This upright bracket links a robot's gripper foot to its wrist pin and to the rod that keeps the foot level. With the wrist pin's centre as datum, the 10 mm pin passes through and must be locked to the bracket; the rod's 8 mm pin, 8.03 mm thick where it is to be held fast over 8 mm of length, lies 45 mm away at 74° above forward level; and the foot's top face is 23 mm below, with 4.5 mm holes at ±8.5 mm fore and aft and a 4 mm dowel between them. Sideways there is 9 mm between a bearing's washer and the moving rod. The rod brings up to 0.6 kN and the foot about 10 N m; 200 a year.

The distance between the two pin bores keeps the gripper level, so both are reamed in one set-up. The bracket is milled from 6061, 8 mm thick. That fits the 9 mm of side room and gives the rod's pin its full 8 mm of hold: its 8.03 mm end is pressed into an 8 mm bore.

The outline is a 14 mm margin drawn round the two pins and the foot, cut flat 23 mm below the wrist. It has no inside corners. Across the wrist bore it is at least 28 mm wide; with the set screw's thread cut out of one side, 10 N m there makes 10,000 / 547 mm³ = 18 MPa.

The flat edge has two M4 threads for the foot and a 4 mm reamed hole between them. The dowel fixes the position, and the screws only clamp. At worst the front screw holds 10 / 0.0225 = 0.44 kN.

An M4 thread runs from the rear edge into the wrist bore, for a set screw that locks the pin.

The model, in FreeCAD:

```python
"""Tall ear. Takes the upper levelling rod, and is locked on the wrist pin.
Drawn lying flat: the wrist pin's axis is z, x points forward and y up; the rod runs over the face at z = 8."""

import math
import FreeCAD as App
import Part
from FreeCAD import Vector


def polar(radius, angle, centre=(0, 0)):
    return Vector(centre[0] + radius * math.cos(math.radians(angle)), centre[1] + radius * math.sin(math.radians(angle)), 0)


PITCH = {3: 0.5, 4: 0.7, 5: 0.8, 6: 1.0}
THREAD_DEPTH = {3: 8, 4: 10, 5: 13, 6: 16}
RUN_OUT = 3  # pitches of tap drill under a blind thread
DOWEL_D = 4
DOWEL_DEPTH = 9
LEAD_IN = 0.4
LEVER = 45  # from the wrist pin to the rod's pin
FRONT_ANGLE = 74
FRONT_PIN = polar(LEVER, FRONT_ANGLE)
LEVER_T = 8
PIVOT_BEARING = (10, 26, 8)
STUD_D = 8
EAR_ROUND, EAR_DROP, EAR_SCREW = 14, 23, 8.5


def tapped(size, point, way):
    """A blind thread with its tap drill; way points into the work."""
    depth = THREAD_DEPTH[size]
    thread = Part.makeCylinder(size / 2, depth, point, way)
    drill = Part.makeCylinder((size - PITCH[size]) / 2, RUN_OUT * PITCH[size], point + way * depth, way)
    return thread.fuse(drill)


def dowelled(point, way, diameter=DOWEL_D, depth=DOWEL_DEPTH):
    """A blind reamed hole with the drill's point."""
    hole = Part.makeCylinder(diameter / 2, depth, point, way)
    tip = Part.makeCone(diameter / 2, 0, 0.3 * diameter, point + way * depth, way)
    return hole.fuse(tip)


def seat(diameter, centre):
    """A fitting bore with its lead-in."""
    straight = LEVER_T - LEAD_IN
    bore = Part.makeCylinder(diameter / 2, straight, centre)
    lead_in = Part.makeCone(diameter / 2, diameter / 2 + LEAD_IN, LEAD_IN, centre + Vector(0, 0, straight))
    return bore.fuse(lead_in)


def ear_fixings():
    up = Vector(0, 1, 0)
    holes = [seat(PIVOT_BEARING[0], Vector(0, 0, 0))]
    for x in (-EAR_SCREW, EAR_SCREW):
        holes.append(tapped(4, Vector(x, -EAR_DROP, LEVER_T / 2), up))
    holes.append(dowelled(Vector(0, -EAR_DROP, LEVER_T / 2), up))
    return holes


# Outline: straight flanks tangent to the rounds about the wrist pin and the rod's pin
back = FRONT_ANGLE + 90
front = math.degrees(math.atan2(FRONT_PIN.y + EAR_DROP, FRONT_PIN.x)) - 90

bottom_left = Vector(-EAR_ROUND, -EAR_DROP, 0)
bottom_right = Vector(EAR_ROUND / math.cos(math.radians(front)), -EAR_DROP, 0)
wrist_start = Vector(-EAR_ROUND, 0, 0)
wrist_end = polar(EAR_ROUND, back)
pin_start = polar(EAR_ROUND, back, FRONT_PIN)
pin_end = polar(EAR_ROUND, front, FRONT_PIN)

outline = Part.Wire([
    Part.LineSegment(bottom_left, wrist_start).toShape(),
    Part.Arc(wrist_start, polar(EAR_ROUND, (180 + back) / 2), wrist_end).toShape(),
    Part.LineSegment(wrist_end, pin_start).toShape(),
    Part.Arc(pin_start, polar(EAR_ROUND, (back + front) / 2, FRONT_PIN), pin_end).toShape(),
    Part.LineSegment(pin_end, bottom_right).toShape(),
    Part.LineSegment(bottom_right, bottom_left).toShape(),
])
ear = Part.Face(outline).extrude(Vector(0, 0, LEVER_T))

holes = ear_fixings()
holes.append(seat(STUD_D, FRONT_PIN))
holes.append(Part.makeCylinder(4 / 2, EAR_ROUND, Vector(-EAR_ROUND, 0, LEVER_T / 2), Vector(1, 0, 0)))
for hole in holes:
    ear = ear.cut(hole)

result = ear.removeSplitter()
Part.show(result)
```
